- Carries a toy's driven tyre. Its axle turns it through a ratchet clutch, and it turns on the axle only while the clutch slips.
- Datum: the axle's 2.0 mm shoulder, outward positive. Beyond it the axle is 1.5 mm thick.
- Tyre: rubber, 2.9 mm wide, centred at 1.6 mm; unstretched bore 10.0 mm, with a groove 11.0 mm across and 1.2 mm wide in its middle.
- Clutch: acetal, fixed to the axle, inner face at 1.9 mm. Two spring arms reach a radius of 3.7 mm and out to 2.7 mm. Each has a tooth at radius 3.1 mm, 1.0 mm long radially, with 35 degree flanks; its free tip is at 1.46 mm.
- Chassis walls stand at −0.2 and 3.5 mm.
- Loads: 15 N on the tread, with the clutch slipping at up to 8 N·mm.
- Needed: 400,000 a year.

The hub is a bearing, a rim and half of a ratchet. Nylon (PA6) wears well on steel and against the acetal teeth, and injection moulding forms the notches directly.

A 1.2 mm web joins bore and rim. Its outer face lies at 1.8 mm, 0.1 mm from the clutch, and the rim stands 1.3 mm past it, so the spring arms work inside the wheel. On the inner side a 3.6 mm boss runs against the shoulder and lengthens the bore to 1.8 mm. Less its lead-ins, 15 N presses there with 15 / (1.5 x 1.6) = 6 MPa on average, and several times that at the outer end, under the tread. The bore has 0.06 mm of play.

Twelve notches, 0.3 mm deep with 35 degree ramps, take the teeth. Their floor is at 1.5 mm, so the teeth stay lightly loaded. 

The rim is 10.4 mm across, with a rib of 11.4 mm. Both stretch the tyre by 0.4 mm, and the rib keeps it from walking off.

CAD program (build123d, mm):

```python
"""Wheel hub. It turns on the axle only while the clutch slips; z = 0 is the middle of the tread."""

from math import radians, tan
from build123d import *

WHEEL_W = 3.2
HUB_D = 10.4
HUB_RIB_D = 11.4
HUB_RIB_W = 1.2
HUB_FACE, HUB_WEB, HUB_RECESS_R, NOTCHES, NOTCH_DEPTH, NOTCH_RAMP = 0.2, 1.2, 4.1, 12, 0.3, 35
CLUTCH_R = 3.1
CLUTCH_ARM_W = 1.2
WHEEL_END_D = 1.5
GEAR_PLAY = 0.06  # of the bore on the axle, in diameter


def post(x, y, z0, z1, d, draft=0.0):
    """A round boss or core pin along z: d at z0, growing by its draft toward z1."""
    plane, length = Plane((x, y, z0), z_dir=(0, 0, z1 - z0)), abs(z1 - z0)
    if not draft:
        return Solid.make_cylinder(d / 2, length, plane)
    return Solid.make_cone(d / 2, d / 2 + length * tan(radians(draft)), length, plane)


def bore(d, z0, z1, lead=0.25):
    """A through bore on the z axis with a lead-in at each end."""
    return [post(0, 0, z0, z1, d), post(0, 0, z0 + lead, z0, d, 45), post(0, 0, z1 - lead, z1, d, 45)]


def detent(tip, top, length):
    """A radial wedge on +x, at the radius of the clutch's arms; it points down to tip."""
    half = 0.05 + (top - tip) / tan(radians(NOTCH_RAMP))
    with BuildPart() as form:
        with BuildSketch(Plane.YZ.offset(CLUTCH_R)):
            Polygon((-0.05, tip), (0.05, tip), (half, top), (-half, top), align=None)
        extrude(amount=length / 2, both=True)
    return form.part


w, r, rib_w, back = WHEEL_W / 2, HUB_D / 2, HUB_RIB_W / 2, HUB_FACE - HUB_WEB
inside = [(0, -w), (1.8, -w), (1.9, back), (HUB_RECESS_R, back), (HUB_RECESS_R + 0.1, 0.1 - w)]
rim = [(r, 0.1 - w), (r, -rib_w), (HUB_RIB_D / 2, -rib_w), (HUB_RIB_D / 2, rib_w), (r, rib_w), (r, w - 0.1)]
outside = [(HUB_RECESS_R + 0.1, w - 0.1), (HUB_RECESS_R, HUB_FACE), (0, HUB_FACE)]
notch = detent(HUB_FACE - NOTCH_DEPTH, HUB_FACE, CLUTCH_ARM_W + 0.3)
with BuildPart() as hub:
    with BuildSketch(Plane.XZ):
        Polygon(*inside, *rim, *outside, align=None)
    revolve(axis=Axis.Z)
    add(bore(WHEEL_END_D + GEAR_PLAY, -w, HUB_FACE, 0.1), mode=Mode.SUBTRACT)
    with PolarLocations(0, NOTCHES):
        add(notch, mode=Mode.SUBTRACT)

result = hub.part
```
